The double crank of a casting reel carries a knob at each end, 35 mm from the drive shaft's axis, on pins 5 mm thick. The M8 shaft has flats 5 mm apart that end in a shoulder on which the crank rests, and a cap nut 12 mm across flats clamps it there. A plate that locks the nut is held by an M2.5 screw, 11.7 mm from the axis on the line to one knob. A hand may push one knob sideways with 69 N, about 15 mm above the crank; the reel is used in the rain, and 30,000 cranks are made a year.

A flat bar 2.5 mm thick does the whole job and can be pierced and blanked. That thickness also gives the lock screw one diameter of thread. The hub is 17 mm across, so that it supports the nut, and the arms taper to a neck before the 10 mm pads. The pins' tails are riveted into 4 mm holes.

Two tapering windows are pierced in the arms. The one on the screw's side is shorter, 9.4 mm against 14, or it would cut into the tapped hole.

The push on the knob twists the arm by 69 × 15 = 1.0 N m. At the long window two rails about 8 mm apart take this as a couple of 125 N. Bent over half the window's length, each sees roughly 260 MPa, and bending in the crank's own plane adds about 70. That rules out soft aluminium; 7075-T6 yields at about 500 MPa. Black anodising protects it. The shaft hole has 0.1 mm of play on its flats, and the nut clamps that still.

The part in CadQuery (millimetres):

```python
"""Crank."""

from math import acos, cos, degrees, radians, sin, sqrt, tan
import cadquery as cq


def polar(r, angle, centre=(0, 0)):
    return centre[0] + r * cos(radians(angle)), centre[1] + r * sin(radians(angle))


FLOAT = 0.1
M2_5 = (2.5, 0.45)
SHAFT_THREAD = (8, 0.75)
CRANK_T = 2.5
CRANK_R = 35
CRANK_HUB_D = 17
CRANK_NECK_D = 6
CRANK_PAD_D = 10
CRANK_FLATS = 5  # 8 x 5 crank hole
WINDOW_END, WINDOW_END_W, WINDOW_TAPER, WINDOW_LONG, WINDOW_SHORT = 24.6, 2.6, 10, 14, 9.4
LOCK_SCREW_X = 11.7
KNOB_PIN_HOLE = 4


def holes(d, places):
    return cq.Workplane("XY").pushPoints(places).circle(d / 2).extrude(CRANK_T)


def double_d(d, flats):
    x, y = sqrt(d**2 - flats**2) / 2, flats / 2
    return (
        cq.Workplane("XY")
        .moveTo(-x, -y)
        .lineTo(x, -y)
        .threePointArc((d / 2, 0), (x, y))
        .lineTo(-x, y)
        .threePointArc((-d / 2, 0), (-x, -y))
        .close()
        .extrude(CRANK_T)
    )


def window(side, length):
    """A tapered window, its narrow end outwards."""
    outer, inner = side * WINDOW_END, side * (WINDOW_END - length)
    narrow = WINDOW_END_W / 2
    wide = narrow + length * tan(radians(WINDOW_TAPER))
    return (
        cq.Workplane("XY")
        .polyline([(inner, -wide), (outer, -narrow), (outer, narrow), (inner, wide)])
        .close()
        .extrude(CRANK_T)
        .edges("|Z")
        .fillet(CRANK_T / 2)
    )


# the arms run along the common tangents of hub and neck, and end where they meet the pads
spread = degrees(acos((CRANK_HUB_D - CRANK_NECK_D) / 2 / CRANK_R))
hub_x, hub_y = polar(CRANK_HUB_D / 2, spread)
pad_x, pad_y = polar(CRANK_PAD_D / 2, spread + degrees(acos(CRANK_NECK_D / CRANK_PAD_D)), (CRANK_R, 0))
tip = CRANK_R + CRANK_PAD_D / 2

p = (
    cq.Workplane("XY")
    .moveTo(hub_x, hub_y)
    .lineTo(pad_x, pad_y)
    .threePointArc((tip, 0), (pad_x, -pad_y))
    .lineTo(hub_x, -hub_y)
    .threePointArc((0, -CRANK_HUB_D / 2), (-hub_x, -hub_y))
    .lineTo(-pad_x, -pad_y)
    .threePointArc((-tip, 0), (-pad_x, pad_y))
    .lineTo(-hub_x, hub_y)
    .threePointArc((0, CRANK_HUB_D / 2), (hub_x, hub_y))
    .close()
    .extrude(CRANK_T)
    .edges("|Z")
    .filter(lambda e: CRANK_R / 2 < abs(e.Center().x) < CRANK_R)
    .fillet(CRANK_T)
)

for side, length in ((1, WINDOW_SHORT), (-1, WINDOW_LONG)):  # the lock screw shortens one window
    p = p.cut(window(side, length))

p = p.cut(double_d(SHAFT_THREAD[0] + FLOAT, CRANK_FLATS + FLOAT))
p = p.cut(holes(KNOB_PIN_HOLE, [(CRANK_R, 0), (-CRANK_R, 0)]))
p = p.cut(holes(M2_5[0], [(LOCK_SCREW_X, 0)]))

result = p
```
